- Holds one E3.S drive, 76 x 112.75 x 7.5 mm, so that it can be pushed into a running server and pulled out by hand.
- Datum: middle of the drive's front face, y to the rear.
- Drive: 3 mm holes in both sides, mid-height, at y 12 and 90.
- Cage: walls 80.8 mm apart inside. Ledges 3 mm wide and 1 mm thick, tops 3.85 mm below the drive's middle, at y -8 to 32 and 65 to 105. Next drive 9.3 mm above.
- The right wall, 1 mm thick, has a window 3.4 mm high from y -20.5 to -12.5 for holding the drive in.
- The server's front panel has its face at y -27.
- The socket behind the drive stops it. Release: under 20 N from a finger.
- Air inside the server up to 50 °C. Six per server, 120,000 a year.

At 120,000 a year this is a moulding, in PC-ABS V0. Two rails, 2 mm thick and 7.5 mm high, run along the drive and slide on the ledges. Four 2.8 mm pegs enter the drive's holes by 0.8 mm; a hand spreads the rails to drop it in. The mould parts at half height, through the pegs, so they need no slides.

The nose reaches to y -38, 11 mm out of the panel, and ends in lips to pull by. A 2 mm web with five ribs ties it together.

On the right the rail is free from the web for 34 mm and becomes a spring arm. Its barb stands 1.4 mm proud and enters the wall by 1.1 mm. Riding in, it bends the arm 1.1 mm over about 15 mm, a strain near 1.4 %, which needs a cycling test. Bending the arm at its end takes about 4 N.

The model, in FreeCAD:

```python
"""Drive carrier. The origin is the middle of the drive's front face."""

import math

import FreeCAD as App
import Part
from FreeCAD import Vector

W = 2
DRIVE_Y = 40
DRIVE_SIZE = (76, 112.75, 7.5)
RAIL = 2
PEG_Y = (12, 90)
BARB_Y = 20

x, half, nose = DRIVE_SIZE[0] / 2 + 0.1, DRIVE_SIZE[2] / 2, 2 - DRIVE_Y


def tapered_bar(cx, cy, width, length):
    """Bar centred on (cx, cy), widest at z = 0 and drafted 1 degree up and down."""
    a, b = width / 2, length / 2
    t = half * math.tan(math.radians(1))
    halves = []
    for angle in (90, -90):
        wedge = Part.makeWedge(-a, 0, -b, -b + t, -a + t, a, half, b, b - t, a - t)
        wedge.rotate(Vector(0, 0, 0), Vector(1, 0, 0), angle)
        wedge.translate(Vector(cx, cy, 0))
        halves.append(wedge)
    return halves[0].fuse(halves[1])


def flat_plate(points, h):
    """Outline extruded from z = -h to z = h."""
    outline = [Vector(px, py, -h) for px, py in points]
    face = Part.Face(Part.makePolygon(outline + outline[:1]))
    return face.extrude(Vector(0, 0, 2 * h))


rails = [tapered_bar(s * (x + RAIL / 2), (nose + 96) / 2, RAIL, 96 - nose) for s in (-1, 1)]
# lips to pull it by
lips = [tapered_bar(s * (x + RAIL), nose + RAIL / 2, 3.6, RAIL) for s in (-1, 1)]
ribs = [tapered_bar(u, nose / 2 - 0.1, 1.6, -nose - 0.2) for u in (-24, -10, 4, 18, 32)]
plate = flat_plate(
    [(-x - 1, nose), (32, nose), (32, -4), (x + 1, -4), (x + 1, -0.2), (-x - 1, -0.2)],
    W / 2,
)

# the latch's barb
y, edge = BARB_Y + 0.3 - DRIVE_Y, x + RAIL
barb = flat_plate(
    [(edge - 1, y), (edge + 1.4, y), (edge + 1.4, y + 1), (edge - 1, y + 6)],
    1.3,
)

pegs = [
    Part.makeCylinder(2.8 / 2, 1.4, Vector(s * (x + 0.5), v, 0), Vector(-s, 0, 0))
    for s in (-1, 1)
    for v in PEG_Y
]

carrier = plate.multiFuse(rails + lips + ribs + [barb] + pegs)

result = carrier.removeSplitter()
Part.show(result)
```
